Please design the right upright of the saddle that carries the cutter's arm. It stands on a milled seat of the slide plate and carries a mild steel bridge plate, 400 mm long and 20 mm thick, whose underside is 207 mm above that seat. Bridge and uprights form one rigid arch, which must come off the slide plate and return to the same place.

Take the saddle's middle as datum. A fixed way cover passes inside, out to x = 299 mm. The saddle's outer face is x = 330 mm. The slide plate offers M10 screws from below at x = 317.5, y = ±110 and ±170 mm, and an 8 mm dowel at y = 0 that stands 14 mm proud.

The upright sees about 4 kN downward and, at the X motor's peak, 2 kN sideways at its top. It should give less than 0.05 mm. Sixty a year.

Sideways stiffness sets the thickness. With both ends held, a plate 25 x 400 mm and 207 mm high moves 2,000 × 207³ / (12 × 210,000 × 520,800) = 0.014 mm. At 12 mm thick it would move about 0.12 mm, over the limit. The 25 mm also leaves 7.5 mm of steel on each side of an M10 thread in the edge, and 6 mm to the way cover.

I laser-cut it from S235, which welds to the bridge. The blank is 209 mm high, 2 mm more than the model. The foot is milled to size after welding, because welding pulls the arch out of true. Then come four M10 threads, 20 mm deep, and a reamed 8 mm hole. The arch is aligned and screwed down first, and the hole is reamed through the slide plate before the dowel goes in, as the two uprights' dowels stand 635 mm apart and both must fit. The hole is 18 mm deep, so the 14 mm dowel cannot bottom before the foot seats.

The model, in CadQuery:

```python
"""Cheek right. x = 0 is the middle of its thickness, 317.5 mm to the right of the saddle's middle; z = 0 is its foot."""

import cadquery as cq

PITCH = {10: 1.5}
CORE = {10: 8.5}
LEAD_IN = 0.5
Y_RAIL_TOP = 55
SIDE_TOP = 705
SEAT_T = 35
SEAT_STEP = 5
Y_RAIL_Z = SIDE_TOP + SEAT_T - SEAT_STEP
SADDLE_L = 400
SLIDE_T, SLIDE_STEP, CHEEK_SEAT, CHEEK_DOWEL = 25, 3, 1, (8, 14)  # the dowel's diameter, and its depth in the cheek
SLIDE_Z = Y_RAIL_Z + Y_RAIL_TOP - SLIDE_STEP
CHEEK_T, CHEEK_SCREW_YS, BRIDGE_T, BRIDGE_TOP = 25, (-170, -110, 110, 170), 20, 1038
CHEEK_Z = SLIDE_Z + SLIDE_T - CHEEK_SEAT
CHEEK_H = BRIDGE_TOP - BRIDGE_T - CHEEK_Z


def drill(body, points, d, depth):
    """Blind holes going up from the foot."""
    return body.pushPoints(points).circle(d / 2).cutBlind(depth)


def tap(body, points, m, depth):
    """A blind thread, drilled three pitches deeper."""
    body = drill(body, points, m, depth)
    return drill(body, points, CORE[m], depth + 3 * PITCH[m])


cheek = cq.Workplane("XY").box(CHEEK_T, SADDLE_L, CHEEK_H, centered=(True, True, False))

# An H7 hole with its lead-in
cheek = drill(cheek, [(0, 0)], CHEEK_DOWEL[0], CHEEK_DOWEL[1] + 4)
cheek = cheek.faces("<Z").edges("%CIRCLE").chamfer(LEAD_IN)

cheek = tap(cheek, [(0, y) for y in CHEEK_SCREW_YS], 10, 20)

result = cheek
```
